A small air distributor rides behind the cuff of a therapy glove in a box 18 mm high, and this part closes the box from below and ties it to the cuff. With the datum at the box's centre, the cover's inside is about 70 by 37 mm at the rim, 9 mm below; 6 mm tubes leave at that centre height through slots open to the rim, at 7 and 21 mm to either side in front and 21 mm to either side at the rear, and the distributor's 7.6 mm tube lies crosswise 3 mm forward. Two 2.2 mm screws with 4.2 mm heads come up at 29.4 mm to either side and 6 mm back, webbing of 20 by 1 mm has to be held 9 mm forward against a 30 N snag, and 20,000 are made a year.

One moulding has to close the box, seat the distributor and hold the strap, so I make it an ABS plate, 1.6 mm thick, that drops into the cover's rim with 0.25 mm of play all round.

Six tongues rise from its edge to fill the slots under the tubes. The tubes can be laid in from above before the cover goes on. Two saddles, 14 mm to either side of the middle, cradle the distributor with 0.1 mm of play.

The webbing goes through two slots of 21.5 by 2 mm and round the bar between them. The bar is 5 mm wide and thickened to 2.4 mm. As a simple beam, 30 N gives it 30 × 21.5 / 8 = 81 N·mm, or about 17 MPa, well within what ABS bears.

The screw heads sit in wells 5 mm wide and 2.1 mm deep, so they don't stand out toward the wrist. Injection moulding forms all this in one shot with a plain two-part mould, since every feature draws vertically.

The model, in CadQuery:

```python
"""Manifold base. Lies in the cover's rim; its tongues close the gates under the tubes."""

import math

import cadquery as cq

inner_r = 0.5  # in the inside corners of mouldings
tube_d = 6
box_half = [(0, 21, 60), (33.5, 16.5, 6), (37.5, -2, 40), (33.5, -20, 5)]  # corners of the right half: x, y, radius
box_h = 18
box_wall = 1.6
box_draft = 3
box_play = 0.25
gate_start, gate_l, gate_flare, tube_play, tongue_t = 11, 12, 0.5, 0.1, 2.2  # the tubes' ways through the wall
port_pitch = 14
front_ports = {"little": -1.5 * port_pitch, "ring": -0.5 * port_pitch, "middle": 0.5 * port_pitch, "index": 1.5 * port_pitch}
rear_ports = {"supply": -1.5 * port_pitch, "thumb": 1.5 * port_pitch}
rail_y = 3
rail_l = 56
rail_d = 7.6
saddle_w = 14
saddle_t = 1.1
saddle_gap = 0.2
saddle_play = 0.1
rib_draft = 0.6
screw_x = 29.4
screw_y = -6
screw_seat = -6.9
well_d, well_boss_d, screw_hole_d = 5, 7, 2.6
tab_w = 20
bar_y, bar_w, bar_t, tab_slot = 9, 5, 2.4, (tab_w + 1.5, 2)  # the loop goes through two slots and round a bar in the base


def outline(corners):
    """A face through corners (x, y, radius)."""
    face = cq.Face.makeFromWires(cq.Wire.makePolygon([cq.Vector(x, y, 0) for x, y, _ in corners], close=True))
    for x, y, radius in corners:
        corner = min(face.Vertices(), key=lambda v: (v.Center() - cq.Vector(x, y, 0)).Length)
        face = face.fillet2D(radius, [corner])
    return face


box_rim = -box_h / 2
screw_places = [(-screw_x, screw_y), (screw_x, screw_y)]
saddle_places = [(-port_pitch, rail_y), (port_pitch, rail_y)]


def box_prism(inset, z0, z1, taper=box_draft):
    """The manifold's plan, this far inside the rim at z0, drawn up to z1 with its draft."""
    plan = outline([*box_half, *((-x, y, r) for x, y, r in box_half[:0:-1])][::-1]).outerWire()
    if inset:
        plan = plan.offset2D(-inset)[0]
    prism = cq.Solid.extrudeLinear(plan, [], cq.Vector(0, 0, z1 - z0), taper)
    return cq.Workplane(obj=prism).translate((0, 0, z0))


def tube_gates(play):
    """Prisms through the front and rear wall, from the rim up to each tube's axis."""
    top = tube_d / 2 + tube_play - play
    corners = [(-top - gate_flare, box_rim), (top + gate_flare, box_rim), (top, 0), (-top, 0)]
    gate = cq.Sketch().polygon([*corners, corners[0]]).circle(tube_d / 2 + tube_play, mode="s")
    front, rear = (
        cq.Workplane("XZ", origin=(0, side * gate_start, 0))
        .pushPoints([(x, 0) for x in ports.values()])
        .placeSketch(gate)
        .extrude(-side * gate_l)
        for ports, side in ((front_ports, 1), (rear_ports, -1))
    )
    return front.union(rear)


def screw_wells():
    places = cq.Workplane("XY", origin=(0, 0, box_rim)).pushPoints(screw_places)
    heads = places.eachpoint(cq.Solid.makeCone(well_d / 2 + 0.1, well_d / 2, screw_seat - box_rim))
    holes = places.circle(screw_hole_d / 2).extrude(screw_seat + box_wall - box_rim)
    return holes.union(heads)


gates, wells, floor = tube_gates(box_play), screw_wells(), box_rim + box_wall

base = (
    box_prism(0, box_rim, -1)
    .cut(box_prism(tongue_t, floor, 0, -1))
    .intersect(gates)
    .union(box_prism(box_wall + box_play, box_rim, floor))
)
bosses = (
    cq.Workplane("XY", origin=(0, 0, floor))
    .pushPoints(screw_places)
    .eachpoint(cq.Solid.makeCone(well_boss_d / 2 + 0.2, well_boss_d / 2, screw_seat - box_rim))
)
base = base.union(bosses).cut(wells)

# saddles
saddle_h = -saddle_gap - floor
saddle_flare = 2 * saddle_h * math.tan(math.radians(rib_draft))
saddle = (
    cq.Workplane("XY", origin=(0, 0, -saddle_gap))
    .rect(saddle_t, saddle_w)
    .workplane(offset=-saddle_h)
    .rect(saddle_t + saddle_flare, saddle_w + saddle_flare)
    .loft()
)
for x, y in saddle_places:
    base = base.union(saddle.translate((x, y, 0)))
floor_face = base.faces("|Z").filter(lambda f: abs(f.Center().z - floor) < 1e-4).val()
base = base.newObject([edge for wire in floor_face.innerWires() for edge in wire.Edges()]).fillet(inner_r)
rail = cq.Workplane("YZ", origin=(0, rail_y, 0)).circle(rail_d / 2 + saddle_play).extrude(rail_l / 2, both=True)
base = base.cut(rail)

# the tab's bar and slots
bar_h = bar_t - box_wall
bar_top = bar_w / 2 - bar_h / math.tan(math.radians(80))
bar = (
    cq.Workplane("YZ", origin=(0, bar_y, floor))
    .polyline([(-bar_w / 2, 0), (bar_w / 2, 0), (bar_top, bar_h), (-bar_top, bar_h)])
    .close()
    .extrude(tab_slot[0] / 2 + 1, both=True)
    .edges("|X and >Z")
    .fillet(inner_r)
)
slots = (
    cq.Workplane("XY", origin=(0, 0, box_rim))
    .pushPoints([(0, bar_y + side * (bar_w + tab_slot[1]) / 2) for side in (-1, 1)])
    .placeSketch(cq.Sketch().rect(*tab_slot).vertices().fillet(inner_r))
    .extrude(bar_t, taper=-rib_draft)
)
result = base.union(bar).cut(slots)
```
